Adjustable pliers need 200,000 of these lower jaws with handle a year, each fixed to a 7.8 mm rivet that slides in an 8 mm slot in the upper half's shank. Measured from this part's outer face, the shank's inner face lies at 4.2 mm and the jaws end at 11.2 mm; the shank's edges run 10.5 mm (handle side) and 13 mm from the slot's centreline, the outer 2.5 mm on the 13 mm side being a low flange at 6.9 mm, over which the tongue slides when open, and the shank is crossed by grooves 2.9 mm deep, 2.9 mm wide at the floor and 5 mm at the mouth, whose convex wall on the rivet's side has a 15.3 mm radius, stands 15.2 mm from the rivet and is undercut by 8°. The joint must lock against 2.3 kN along the slot, free itself and stop when opened 83° from parallel, and survive 100 N sideways at the handle end, 185 mm from the rivet.

One curved tongue, centred on the rivet, does the locking and still lets the halves swing. Its concave flank copies the groove wall: 15.3 mm radius, 8° undercut. It is 2 mm high and 4.1 mm wide at the root, so it enters the groove without reaching the floor. A 56° arc spans the slot and bears on both sides; round ends lead it in.

The cheek is 4.05 mm thick, leaving 0.15 mm of play. Sideways, 100 N × 165 mm over its 54 mm³ section modulus gives 310 MPa, so C45 at 50 HRC has margin. A 4 mm radius joins the cheek to the full-depth jaw and handle. Two walls, set to the shank's edges at 83°, stop the swing; along their feet the radius is only 1 mm.

The rivet hole is 7.9 mm and widens to 8.5 mm over the last 2 mm, so a spread tail can't pull back. The blank is drop forged with its rib; hole and tongue are then cut in one holding to stay concentric. Without the rib the blank would be 5.15 mm high there, 0.9 mm below the tongue's top at 6.05 mm. The rib rises to 7.15 mm over the tongue, which leaves 1.1 mm to machine.

The part in FreeCAD (millimetres):

```python
"""Tongue half."""

from math import copysign, cos, radians, sin, tan
import FreeCAD as App
import Part
from FreeCAD import Vector

THICK = 11.2  # jaws and joint
SHANK_T, END_PLAY = 7, 0.15  # the channel half's share of the joint, and its play under the rivet's head
CHEEK_T = THICK - SHANK_T - END_PLAY
HANDLE_TOP, END_TOP, END_LOW = 9.5, 8, 0.5  # a handle thins toward its end
TONGUE_COLLAR = 38
RAMP_FROM, RAMP_TO, BLEND_R = 5, 13, 6  # the handle thickens on a ramp as long as the first two differ
FAR = 200  # beyond either end of a half
PARTING, DRAFT, EDGE_R, STEP_R = 2.5, 5, 1.5, 3
STOCK, WALL_STOCK = 1.1, 1.5  # on the faces of the head, and on the teeth
SUNK, PAD_RAMP = 0.2, 4  # a handle lies below the machined outer face and ramps up to it
TOOTH_GAPS, TOOTH_PITCH, TOOTH_LAND, TOOTH_ROOT_R = 11, 2.2, 0.3, 0.3
FIRST_GAP = -26.4
LOWER_TEETH = -17.7
LOWER_TIP = -51.5
MOUTH = 20  # free room before the teeth
FLANK = 30  # steps and unloaded flanks, from upright
LEAN = tan(radians(FLANK))
LOWER_STEP, LAP_FROM, LAP_TO = -29.5, -26, 24  # the tongue half has its full depth on both sides of its lap
LAP_END_R, LAP_ROOT_R = 4, 1  # where that lap runs into jaw and handle, and under the walls along the shank
UNDERCUT = 8  # the loaded flanks draw the halves together
FLANK_R = 15.3
TONGUE_W, TONGUE_H = 4.1, 2  # its section, outward from the loaded flank's root
SPINE_R, TONGUE_FROM, TONGUE_ARC, TONGUE_END_R = 17.2, 203, 56, 2.2  # its plan: it bears on both sides of the slot for a whole setting either way
HOLE_D, TAPER_DEPTH = 7.9, 2  # the hole widens toward the outer face and locks the rivet
TAPER_D = HOLE_D + 2 * TAPER_DEPTH * tan(radians(UNDERCUT))
SHANK_HALF, THROAT_X = 10.5, -13
CHEEK = [
    (23, 10, 42), (-5, 13, 13), (-22, -3.5, 29), (-43, -5.5, 14), (LOWER_TIP - WALL_STOCK, -15, 2.5),
    (LOWER_TIP - WALL_STOCK, LOWER_TEETH - WALL_STOCK, 2.5), (-24, LOWER_TEETH - WALL_STOCK, 3), (-18, -15, 4), (-1, -21.5, 22)]
HANDLE = [(-48, 0, 120), (-19.5, 6, 55), (-0.5, 3.5, 2.7), (0.5, 9.2, 2.7), (-18, 12.8, 60), (-46.5, 7, 75)]
# The forged rib around the tongue, just inside the cheek's edge
RIB = [(-19.8, -4.4, 3), (-14.2, -17.5, 19.9), (-0.2, -20.2, 3), (1.1, -14, 3), (-9.6, -11.9, 13.5), (-13.9, -1.9, 3)]
LOWER_ANGLE, TONGUE_BACK, TONGUE_END = -38, -20.5, 187
TONGUE_HEEL, HEEL_R = -3, 6
PAST_PARALLEL = 5
WIDE_OPEN = 88
OPEN_ANGLE = LOWER_ANGLE - PAST_PARALLEL + WIDE_OPEN  # of the wide open shank, on the tongue half


def turned(corners, angle):
    c, s = cos(radians(angle)), sin(radians(angle))
    return [(x * c - y * s, x * s + y * c, r) for x, y, r in corners]


def handle(heel, back, end):
    return [(heel, back, HEEL_R), *((end + x, back + y, r) for x, y, r in HANDLE)]


TONGUE_NECK = ((LAP_TO + RAMP_TO - RAMP_FROM, HANDLE_TOP, BLEND_R), (LAP_TO, CHEEK_T + STOCK, BLEND_R))
TONGUE = turned(CHEEK, LOWER_ANGLE) + handle(TONGUE_HEEL, TONGUE_BACK, TONGUE_END)


def rounded(corners, z):
    """The closed wire through corners (x, y, radius), at height z."""
    points = [Vector(x, y, z) for x, y, r in corners]
    edges = []
    for i, corner in enumerate(points):
        r = corners[i][2]
        back = (points[i - 1] - corner).normalize()
        ahead = (points[(i + 1) % len(points)] - corner).normalize()
        half_angle = back.getAngle(ahead) / 2
        reach = r / tan(half_angle)
        start = corner + back * reach
        if i:
            edges.append(Part.makeLine(last, start))
        else:
            first = start
        last = start
        if r:
            middle = corner + (back + ahead).normalize() * (r / sin(half_angle) - r)
            last = corner + ahead * reach
            edges.append(Part.Arc(start, middle, last).toShape())
    edges.append(Part.makeLine(last, first))
    return Part.Wire(edges)


def inset(corners, distance):
    """Counterclockwise corners moved inward, with their arcs kept concentric."""
    moved = []
    for i, (x, y, r) in enumerate(corners):
        corner = Vector(x, y, 0)
        before = (corner - Vector(*corners[i - 1][:2], 0)).normalize()
        after = (Vector(*corners[(i + 1) % len(corners)][:2], 0) - corner).normalize()
        turn = before.cross(after).z
        corner = corner + (after - before) * (distance / turn)
        moved.append((corner.x, corner.y, r - copysign(distance, turn)))
    return moved


def prism(corners):
    """A plan extruded far up and down."""
    return Part.Face(rounded(corners, -FAR)).extrude(Vector(0, 0, 2 * FAR))


def across(section):
    """A side view (x, z, radius) extruded far to both sides."""
    return prism(section).rotated(Vector(0, 0, 0), Vector(1, 0, 0), 90)


def revolved(section):
    """A section (radius, z) turned about the rivet's axis."""
    points = [Vector(r, 0, z) for r, z in section]
    face = Part.Face(Part.makePolygon(points + points[:1]))
    return face.revolve(Vector(0, 0, 0), Vector(0, 0, 1), 360)


def tapered(outline, height):
    """A plan on the parting plane, extruded up or down with draft."""
    base = rounded(outline, PARTING)
    end = rounded(inset(outline, abs(height) * tan(radians(DRAFT))), PARTING + height)
    return Part.makeLoft([base, end], True, True)


def drafted(outline, side, radius):
    """A body drafted both ways from its plan, cut to its side view and rounded along its walls."""
    body = tapered(outline, THICK).fuse(tapered(outline, -THICK)).common(across(side))
    walls, flats = [], []
    for face in body.Faces:
        u0, u1, v0, v1 = face.ParameterRange
        normal = face.normalAt((u0 + u1) / 2, (v0 + v1) / 2)
        (walls if abs(normal.z) < 0.2 else flats).extend(face.Edges)
    rims = [e for e in walls if any(e.isSame(other) for other in flats)]
    return body.makeFillet(radius, rims)


def forging():
    """The half as it leaves the dies, with stock on both faces of its head and a rib for the tongue."""
    top, pad, run_out = THICK + STOCK, CHEEK_T + STOCK, TONGUE_COLLAR + 1
    side = [
        (-FAR, -STOCK, 0), (run_out - PAD_RAMP, -STOCK, BLEND_R), (run_out, SUNK, BLEND_R), (FAR, END_LOW, 0), (FAR, END_TOP, 0),
        *TONGUE_NECK, (LOWER_STEP + (top - pad) * LEAN, pad, STEP_R), (LOWER_STEP, top, STEP_R), (-FAR, top, 0)]
    rib = tapered(RIB, CHEEK_T + TONGUE_H + STOCK - PARTING)
    rib_top = max(rib.Faces, key=lambda f: f.CenterOfMass.z)
    rib = rib.makeFillet(EDGE_R, rib_top.Edges)
    return drafted(TONGUE, side, EDGE_R).fuse(rib)


def mouth():
    """The room before the jaw, in its axes: a row of 90 degree gaps between two lands, and the lower jaw's square tip."""
    y, flank = LOWER_TEETH, (TOOTH_PITCH - TOOTH_LAND) / 2
    gaps = [FIRST_GAP - i * TOOTH_PITCH for i in range(TOOTH_GAPS)]
    rear, front = gaps[0] + 2 * TOOTH_PITCH, gaps[-1] - 4 * TOOTH_PITCH
    corners = [(front, y - MOUTH, 0), (rear, y - MOUTH, 0), (rear, y, 0)]
    for x in gaps:
        corners += [(x + flank, y, 0), (x, y + flank, TOOTH_ROOT_R), (x - flank, y, 0)]
    corners += [(LOWER_TIP, y, 0), (LOWER_TIP, y + THICK, 0), (front, y + THICK, 0)]
    return prism(corners)


def machined():
    """The forging with its faces and its teeth cut."""
    return (
        forging()
        .common(Part.makeBox(2 * FAR, 2 * FAR, THICK, Vector(-FAR, -FAR, 0)))
        .cut(mouth().rotated(Vector(0, 0, 0), Vector(0, 0, 1), LOWER_ANGLE))
    )


def trough(start, end, root):
    """A cut across the tongue half, down to its lap."""
    return across([(start, CHEEK_T, root), (end, CHEEK_T, root), (end, 2 * THICK, 0), (start, 2 * THICK, 0)])


def polar(radius, angle, along=0):
    """The point at an angle on a circle about the rivet, moved along the tangent."""
    c, s = cos(radians(angle)), sin(radians(angle))
    return Vector(radius * c - along * s, radius * s + along * c, 0)


top, outer = CHEEK_T + TONGUE_H, FLANK_R + TONGUE_W
tongue_to, tongue_mid = TONGUE_FROM + TONGUE_ARC, TONGUE_FROM + TONGUE_ARC / 2
slot_in, slot_out = SPINE_R - TONGUE_END_R, SPINE_R + TONGUE_END_R
tongue_arcs = [  # round ends lead it into a channel
    Part.Arc(polar(slot_out, TONGUE_FROM), polar(slot_out, tongue_mid), polar(slot_out, tongue_to)),
    Part.Arc(polar(slot_out, tongue_to), polar(SPINE_R, tongue_to, TONGUE_END_R), polar(slot_in, tongue_to)),
    Part.Arc(polar(slot_in, tongue_to), polar(slot_in, tongue_mid), polar(slot_in, TONGUE_FROM)),
    Part.Arc(polar(slot_in, TONGUE_FROM), polar(SPINE_R, TONGUE_FROM, -TONGUE_END_R), polar(slot_out, TONGUE_FROM)),
]
tongue_plan = Part.Face(Part.Wire([arc.toShape() for arc in tongue_arcs])).extrude(Vector(0, 0, THICK))
tongue = revolved([
    (FLANK_R, CHEEK_T), (outer, CHEEK_T), (outer - TONGUE_H * LEAN, top),
    (FLANK_R - TONGUE_H * tan(radians(UNDERCUT)), top)]).common(tongue_plan)
rivet_hole = revolved([
    (0, 0), (TAPER_D / 2, 0), (HOLE_D / 2, TAPER_DEPTH), (HOLE_D / 2, THICK), (0, THICK)])

result = (
    machined()
    .cut(trough(LAP_FROM, LAP_TO, LAP_END_R))
    # The wide open shank slides between these two walls, which end the swing alike at every setting
    .cut(trough(THROAT_X, SHANK_HALF, LAP_ROOT_R).rotated(Vector(0, 0, 0), Vector(0, 0, 1), OPEN_ANGLE))
    .fuse(tongue)
    .cut(rivet_hole)
    .removeSplitter()
)
Part.show(result)
```
